- Guides a steel cover band up over a leg of a moving carriage, and down again onto the body.
- Datum: the body's top face; lengths from the leg's end.
- Band 13 x 0.2 mm, flush with the datum where it lies flat. Over the leg its underside is 4.3 above the datum. It may not be bent tighter than R50.
- The carriage has a tunnel 20.5 wide, from 3.9 to 7.4 above the datum, open below over a width of 18, which narrows to 17.3 at the tunnel's floor. It is 30 long from the leg to the carriage's end, where a cap closes it. The cap's felt wiper, and magnetic strips in the body under the band's edges, lay the band flat from there.
- The band slides through at up to 3 m/s, with only its own spring force. Dust and a little oil.
- Slides in from the end, by hand.
- 1,200 a year.

The band has to rise 4.5 mm on radii of 50, which takes two arcs and 29.7 mm of length. The part is 29.9 long and fills the space between leg and cap, so it needs no screw.

Two rails, 19.7 mm across the outside and 3 high, slide in the tunnel. Below them two cheeks, 13.8 apart, keep the band in line. Next to the leg a nose 10 mm long supports the band from below on the first arc. At the other end a bar 8 mm long holds it down from above, 0.4 mm clear of its path.

Nose and bar lie at different places along the part, so a plain two-part mould opens without slides, with 1 degree of draft. The part's two ends lean by the same 1 degree, up and down from the rails' underside, where the mould parts: this takes off 0.07 mm at most, and straight ends would drag along the mould. The bar's sides have it too where they stand below the cheeks. There they are 13.7 apart, within the gap between the cheeks, so that no part of the bar is caught under them. At 1,200 a year such a mould is worth having, since the curved faces would be slow to mill. PA6 slides well on steel without much oil.

CAD program (FreeCAD, mm):

```python
"""Deflector. Its nose lifts the band and its bar lays it down.

y runs from the leg's end. z = 0 is the rails' underside, 4.15 above the body's top face.
BODY_H, BAND_Z, TUNNEL_Z and DEFLECTOR_Z are heights from the body's base.
"""

from math import radians, sqrt, tan

import FreeCAD as App
import Part
from FreeCAD import Vector

BODY_H = 60
BAND_T = 0.2
BAND_Z = BODY_H - BAND_T
BAND_LIFT, BAND_R = 4.5, 50  # the band's way through the carriage
RAMP_L = 2 * sqrt(BAND_R**2 - (BAND_R - BAND_LIFT / 2) ** 2)
TUNNEL_Z = 63.9
TUNNEL_H = 3.5
DEFLECTOR_L, DEFLECTOR_H, DEFLECTOR_NOSE, DEFLECTOR_BAR = 29.9, 3, 10, 8
CHEEK_IN, CHEEK_OUT, RAIL_OUT, DRAFT = 6.9, 8.4, 9.85, 1
DEFLECTOR_Z = TUNNEL_Z + (TUNNEL_H - DEFLECTOR_H) / 2
BAR_CLEAR = 0.4  # over the band, which wiper and magnets lay down the rest of the way


def band_rise(y):
    """How far the band is lifted, y from where it starts to dive."""
    sag = lambda run: BAND_R - sqrt(BAND_R**2 - run**2)
    return BAND_LIFT - sag(y) if y < RAMP_L / 2 else sag(max(RAMP_L - y, 0))


def both_sides(points):
    """Prisms along y on an (x, z) outline, at the right and at the left."""
    outline = Part.makePolygon([Vector(x, 0, z) for x, z in points + points[:1]])
    right = Part.Face(outline).extrude(Vector(0, DEFLECTOR_L, 0))
    return [right, right.mirror(Vector(0, 0, 0), Vector(1, 0, 0))]


def crossbar(curve, corners):
    """Prism across the cheeks on a (y, z) outline: an arc through three points, closed by corners."""
    x = CHEEK_IN + 0.5
    start, middle, end = [Vector(-x, y, z) for y, z in curve]
    arc = Part.Arc(start, middle, end).toShape()
    lines = Part.makePolygon([end] + [Vector(-x, y, z) for y, z in corners] + [start])
    return Part.Face(Part.Wire([arc] + lines.Edges)).extrude(Vector(2 * x, 0, 0))


lean, base = DEFLECTOR_H * tan(radians(DRAFT)), BAND_Z - DEFLECTOR_Z
bar = DEFLECTOR_L - DEFLECTOR_BAR

cheeks = both_sides([(CHEEK_IN, -DEFLECTOR_H), (CHEEK_OUT - lean, -DEFLECTOR_H), (CHEEK_OUT, 0), (RAIL_OUT, 0),
                     (RAIL_OUT - lean, DEFLECTOR_H), (CHEEK_IN + 2 * lean, DEFLECTOR_H)])
nose = crossbar([(y, base + band_rise(y)) for y in (0, DEFLECTOR_NOSE / 2, DEFLECTOR_NOSE)],
                [(DEFLECTOR_NOSE + lean, -DEFLECTOR_H), (0, -DEFLECTOR_H)])
sole = crossbar([(y, base + BAND_T + BAR_CLEAR + band_rise(y)) for y in (bar, bar + DEFLECTOR_BAR / 2, DEFLECTOR_L)],
                [(DEFLECTOR_L, -1.5), (bar + lean, -1.5)])
deflector = cheeks[0].multiFuse([cheeks[1], nose, sole]).removeSplitter()

# both ends lean from z = 0, where the mould parts
ends = [(0, 0), (2 * lean, -2 * DEFLECTOR_H), (DEFLECTOR_L - 2 * lean, -2 * DEFLECTOR_H), (DEFLECTOR_L, 0),
        (DEFLECTOR_L - 2 * lean, 2 * DEFLECTOR_H), (2 * lean, 2 * DEFLECTOR_H), (0, 0)]
outline = Part.makePolygon([Vector(-2 * RAIL_OUT, y, z) for y, z in ends])
deflector = deflector.common(Part.Face(outline).extrude(Vector(4 * RAIL_OUT, 0, 0)))

# below the cheeks the bar's sides lean too, within the gap between the cheeks
for side in both_sides([(CHEEK_IN - 2 * lean, -2 * DEFLECTOR_H), (RAIL_OUT, -2 * DEFLECTOR_H), (RAIL_OUT, -DEFLECTOR_H),
                        (CHEEK_IN - lean, -DEFLECTOR_H)]):
    deflector = deflector.cut(side)

result = deflector.removeSplitter()
Part.show(result)
```
